Design the joint between a float's antenna mast and the plastic radome above it.

Datum: the radome's lower end face, z = 0, all on one axis.
- Mast, from below: plain aluminium tube, 15 mm outside, 6 mm bore, ending at z = +8.
- Radome, above: 33 mm outside, 22 mm bore, 200 mm deep, no thread. A 3 mm hole through its tip lets the air out.
- Antenna: 18 mm across, 175 mm long, with a slot 4 mm wide and 3 mm high across its foot that lets the resin pass. It stands on your piece and must end inside the radome's bore.
- A 3 mm coaxial cable comes up the mast. Potting resin follows the same way and fills the radome.

A knock puts 100 N sideways on the radome at z = +100. The sea presses with up to 458 bar from outside, on a joint that is full of resin. The joint is never opened again. Quantity: 40 a year.

Nothing here is ever taken apart and both neighbours are plain, so both joints are bonded. I turn the piece from 6061-T6 bar, the mast's own kind of metal, and hard-anodise it against the sea.

Below, a 15.2 mm socket takes 15 mm of mast with 0.1 mm of glue all round. Above, a 21.8 mm spigot enters the radome by 20 mm with the same gap. The antenna on top of it ends at 195 mm, 5 mm short of the end of the bore. A 6 mm way carries on from the mast's bore for cable and resin.

Above the collar, the weakest ring is where the spigot surrounds the socket, 21.8 over 15.2 mm. There 100 N x 100 mm gives 10,000 / 777 = 13 MPa.

A 33 mm collar seats the radome flush, and its underside tapers to 18 mm toward the mast.

CAD program (FreeCAD, mm):

```python
"""Radome base. Here z = 0 is its own lower end; the radome's lower end face, the brief's datum, lies at z = 7."""

import FreeCAD as App
import Part
from FreeCAD import Vector

MAST_D = 15
MAST_BORE = 6
RADOME_D = 33
RADOME_BASE_H = 7
RADOME_BORE = 22
GLUE_GAP = 0.2
BASE_SOCKET = 15
BASE_SPIGOT = 20


def half_section(corners):
    """Half the section of a round piece. A corner is (r, z)."""
    points = [Vector(r, 0, z) for r, z in corners]
    return Part.Face(Part.makePolygon(points + points[:1]))


SOCKET_R = (MAST_D + GLUE_GAP) / 2
SOCKET_CHAMFER = 0.4
BASE_SPIGOT_R = (RADOME_BORE - GLUE_GAP) / 2
SPIGOT_CHAMFER = 0.5
BASE_TOP = RADOME_BASE_H + BASE_SPIGOT
RADOME_BASE = [(MAST_BORE / 2, BASE_SOCKET), (SOCKET_R, BASE_SOCKET),
               (SOCKET_R, SOCKET_CHAMFER), (SOCKET_R + SOCKET_CHAMFER, 0),
               (9, 0), (RADOME_D / 2, RADOME_BASE_H - 2), (RADOME_D / 2, RADOME_BASE_H),
               (BASE_SPIGOT_R, RADOME_BASE_H),
               (BASE_SPIGOT_R, BASE_TOP - SPIGOT_CHAMFER), (BASE_SPIGOT_R - SPIGOT_CHAMFER, BASE_TOP),
               (MAST_BORE / 2, BASE_TOP)]

base = half_section(RADOME_BASE).revolve(Vector(0, 0, 0), Vector(0, 0, 1), 360)

result = base
Part.show(result)
```
